This part locates the motor, sensor and gears of a model boat's steering servo, in a damp hull, 30,000 a year. In mm, with x from the case's middle and heights from its base, a bottom cover meets it at 5.8 (outline 23.0 x 12.3) and a top cover at 15.8 (22.8 x 12.1), both rebated 0.65 deep from 0.5 inside the outline, with four 1.0 screws at x ±10.1, y ±4.75; the motor (10 round, 8 over flats along x, 3.0 boss, 2.36 pinion fitted) at x 6.2 and potentiometer (9.5 round with a flat 4.3 from its axis on the +x side, 1.2 shaft) at x -5.4 have front faces at 14.0. A 1.0 gear pin at x 0.6 starts at 13.8 and pushes sideways with up to 10 N, gears 9.62 and 10.06 across start at 15.0 on it and 16.1 on the sensor's shaft, and a ribbon 1.0 thick leaves through the bottom cover's 4.7 wide slot in the -x end, its top at 2.05. A circuit board 0.8 thick and 9.9 wide, but 6.4 between the screws up to x -8.6, lies below from x -10.3 to 1.9, its top at 5.7, and must not lift.

Three shafts must keep their distances, so one 0.8 mm deck carries all three holes and a single tool sets them. I mould it in glass-filled nylon, which is stiff at 1.0 mm walls.

The pin's hole is 0.99 mm, a light press, and 1.2 mm deep from the top of its pad. The sensor's shaft gets 1.23 mm. The motor's boss sits in 3.04 mm, through which the 2.36 mm pinion also passes, so the motor can go in from below with its pinion on.

Under the deck, pockets follow the outlines of motor and potentiometer, with a 0.9 mm partition beside the motor. Two 2 mm holes thin the thick block between them. Above it, 2.6 mm pads hold the two gears at their heights. The partition and two ribs near the -x end stop 0.1 mm above the circuit board and keep it down.

Lips 0.45 mm thick and 0.6 mm long enter both covers' rebates. Where the 10.06 mm gear needs room, the upper ones thin to 0.25 mm at the -x end and 0.3 mm at the sides. A 4.6 mm tongue fills the end slot, and its 0.2 mm ridge squeezes the ribbon by a fifth, so a light pull does not reach the solder.

The model, in CadQuery:

```python
"""Middle case."""

import math
import cadquery as cq

WALL = 1.0
DRAFT = 0.6  # degrees
PLAY = 0.05  # a side, where one piece sits in another
GAP = 0.1  # takes up the scatter of a moulding or board
LEAD_IN = 0.15  # chamfer of bores
CASE_L, CASE_W, CASE_R = 23.0, 12.3, 0.4
LOW_SEAM = 5.8
HIGH_SEAM = 15.8
INSIDE_R = 0.3  # of the mouldings' inside corners
TONGUE_W = 4.6
PINCH_W, PINCH = 0.5, 0.2  # the tongue's ridge, which squeezes the ribbon by a fifth
LIP_T, LIP_H, LIP_CORNER = 0.45, 0.6, 3.0  # half-lap at both seams
DECK_Z, DECK_T = 14.0, 0.8  # underside and thickness of the gear deck
SCREW_X = 10.1
SCREW_Y = 4.75
SCREW_HOLE = 1.2
BOSS_D = 2.6
RIB_T = 0.9
CORE_D, CORE_PITCH = 2.0, 7.6  # holes that thin the block between motor and potentiometer
OUTPUT_X, SHAFT_GAP = -5.4, 6.0
PIN_X = OUTPUT_X + SHAFT_GAP
MESHES = [(0.2, 9, 47), (0.2, 11, 49), (0.25, 11, 37), (0.4, 7, 23)]  # module, pinion, wheel
MOTOR_X = PIN_X + MESHES[0][0] * sum(MESHES[0][1:]) / 2
PROFILES = [(20, 0.5, 0.9, 1.05, 0.3), (20, 0.5, 0.95, 1.15, 0.25), (25, 0.6, 0.83, 1.2, 0.15), (25, 0.4, 0.85, 1.15, 0.15)]
FACE = [0.8, 1.0, 2.0, 3.1]  # of the wheels of gears 1 to 3 and the output gear
FACE_GAP = 0.3
TIP_GAP = 0.15
PAD_D, PAD_H = 2.6, 0.2  # thrust pads of gears 1 to 3, and the height of the first
GEAR_Z = [DECK_Z + DECK_T + PAD_H + sum(FACE[:k]) + k * FACE_GAP for k in range(len(FACE))]  # undersides
PIN_D = 1.0
PIN_Z = 13.8
RUNNING = 0.03
SEAT_PLAY = 0.04
PRESS = 0.01
MOTOR_D = 10.0
MOTOR_FLATS = 8.0
MOTOR_BOSS_D = 3.0
PARTITION_X = MOTOR_X - MOTOR_FLATS / 2 - PLAY - RIB_T / 2
POT_D = 9.5
POT_FLAT = 4.3
POT_SEAT_Z = 10.7
POT_SHAFT = 1.2
LEDGE_X, LEDGE_Y = (-8.4, PARTITION_X), 4.2
RIBBON_D = 1.0
RIBBON_Z = WALL + RIBBON_D / 2 + PLAY
SCREWS = [(sx * SCREW_X, sy * SCREW_Y) for sx in (-1, 1) for sy in (-1, 1)]


def level(z, down=False):
    """A workplane at that height, facing up or down."""
    return cq.Workplane(cq.Plane((0, 0, z), (1, 0, 0), (0, 0, -1 if down else 1)))


def lean(z):
    """How far the drafted case has drawn in at that height."""
    return abs(z - LOW_SEAM) * math.tan(math.radians(DRAFT))


def drafted(sketch, z, height, down=False):
    """A body that narrows away from its sketch at z, standing on it or hanging from it."""
    body = level(z).placeSketch(sketch).extrude(height, taper=DRAFT)
    return body.rotate((0, 0, z), (1, 0, z), 180) if down else body


def case_outline(z):
    inset = lean(z)
    return cq.Sketch().rect(CASE_L - 2 * inset, CASE_W - 2 * inset).vertices().fillet(CASE_R)


def case_room(z):
    """The inside of the case, between its four screw bosses."""
    inset = WALL + lean(z)
    # Each circle starts on its outer side, outside the room
    bosses = [cq.Location(cq.Vector(x, y, 0), cq.Vector(0, 0, 1), 180 if x < 0 else 0) for x, y in SCREWS]
    return (
        cq.Sketch()
        .rect(CASE_L - 2 * inset, CASE_W - 2 * inset)
        .push(bosses)
        .circle(BOSS_D / 2, mode="s")
        .reset()
        .vertices()
        .fillet(INSIDE_R)
    )


def lip(z, down=False):
    """The four lips of a seam."""
    outer, inner = WALL - LIP_T + lean(z), WALL + lean(z)
    corners = level(z, down).rarray(CASE_L, CASE_W, 2, 2).rect(2 * LIP_CORNER, 2 * LIP_CORNER).extrude(LIP_H)
    return (
        level(z, down)
        .rect(CASE_L - 2 * outer, CASE_W - 2 * outer)
        .rect(CASE_L - 2 * inner, CASE_W - 2 * inner)
        .extrude(LIP_H)
        .cut(corners)
    )


def motor_outline(play=0.0, x=0.0):
    return (
        cq.Sketch()
        .push([(x, 0)])
        .circle(MOTOR_D / 2 + play)
        .rect(MOTOR_FLATS + 2 * play, 2 * MOTOR_D, mode="i")
        .reset()
    )


def flatted(d, flat, x=0.0):
    """A circle with a flat on its +x side."""
    return (
        cq.Sketch()
        .push([(x, 0)])
        .circle(d / 2)
        .reset()
        .push([(x + flat + d / 2, 0)])
        .rect(d, d, mode="s")
        .reset()
    )


def tip_radius(mesh):
    """Of the mesh's wheel."""
    (module, _, large), (_, shift, _, large_tip, _) = MESHES[mesh], PROFILES[mesh]
    return module * (large / 2 - shift + large_tip)


def cone(r1, r2, height, x, y, z):
    """An upright cone, standing on that point."""
    return cq.Workplane(obj=cq.Solid.makeCone(r1, r2, height, cq.Vector(x, y, z)))


deck_top = DECK_Z + DECK_T
case = drafted(case_outline(LOW_SEAM), LOW_SEAM, HIGH_SEAM - LOW_SEAM)
case = case.cut(drafted(case_room(HIGH_SEAM), HIGH_SEAM, HIGH_SEAM - deck_top, down=True))

# The room under the deck leaves a partition, two ribs over the board and the sensor's seat
partition = cq.Sketch().push([(PARTITION_X - lean(DECK_Z), 0)]).rect(RIB_T + 2 * lean(DECK_Z), 2 * CASE_W).reset()
room = drafted(case_room(LOW_SEAM), LOW_SEAM, DECK_Z - LOW_SEAM)
room = room.cut(drafted(partition, DECK_Z, DECK_Z - LOW_SEAM, down=True))
for side in (-1, 1):
    ledge = cq.Sketch().push([(LEDGE_X[0], side * (LEDGE_Y + WALL))]).rect(RIB_T, 2 * WALL).reset()
    room = room.cut(drafted(ledge, POT_SEAT_Z, POT_SEAT_Z - LOW_SEAM, down=True))
room = room.cut(
    cq.Workplane("XY", origin=(PARTITION_X - CASE_L / 2, 0, POT_SEAT_Z))
    .box(CASE_L, CASE_W, DECK_Z, centered=(True, True, False))
)
case = case.cut(room)
case = case.cut(drafted(flatted(POT_D + 2 * GAP, POT_FLAT + GAP, OUTPUT_X), POT_SEAT_Z, DECK_Z - POT_SEAT_Z))
for side in (-1, 1):
    case = case.cut(
        cone(CORE_D / 2, CORE_D / 2 - PLAY, DECK_Z - POT_SEAT_Z, 0, side * CORE_PITCH / 2, POT_SEAT_Z)
    )
case = case.cut(drafted(motor_outline(PLAY + lean(DECK_Z), MOTOR_X), LOW_SEAM, DECK_Z - LOW_SEAM))

# Lips, and the tongue that grips the ribbon
case = case.union(lip(HIGH_SEAM)).union(lip(LOW_SEAM, down=True))
tongue = cq.Sketch().push([((WALL - CASE_L) / 2, 0)]).rect(WALL, TONGUE_W).reset()
case = case.union(drafted(tongue, LOW_SEAM, LOW_SEAM - RIBBON_Z - RIBBON_D / 2, down=True))
case = case.union(
    cq.Workplane("XY", origin=((WALL - CASE_L) / 2, 0, RIBBON_Z + RIBBON_D / 2 - PINCH))
    .box(PINCH_W, 3 * RIBBON_D - GAP, PINCH, centered=(True, True, False))
)

# Room for gears 2 and 1, each round its thrust pad; gear 1's room trims the pad of gear 2
room_top = HIGH_SEAM + LIP_H
for x, k in ((OUTPUT_X, 1), (PIN_X, 0)):
    r = tip_radius(k) + TIP_GAP
    case = case.cut(cone(r, r + lean(room_top) - lean(deck_top), room_top - deck_top, x, 0, deck_top))
    case = case.union(cone(PAD_D / 2, PAD_D / 2 - PLAY, GEAR_Z[k] - deck_top, x, 0, deck_top))

# Holes of the three shafts
case = (
    case.copyWorkplane(level(GEAR_Z[0]))
    .pushPoints([(PIN_X, 0)])
    .cskHole(PIN_D - PRESS, PIN_D + 2 * LEAD_IN, 90, GEAR_Z[0] - PIN_Z)
)
for x, d in ((OUTPUT_X, POT_SHAFT + RUNNING), (MOTOR_X, MOTOR_BOSS_D + SEAT_PLAY)):
    case = (
        case.copyWorkplane(level(DECK_Z, down=True))
        .pushPoints([(x, 0)])
        .cskHole(d, d + 2 * LEAD_IN, 90, GEAR_Z[1] - DECK_Z)
    )
case = case.copyWorkplane(level(HIGH_SEAM)).pushPoints(SCREWS).hole(SCREW_HOLE)

result = case
```
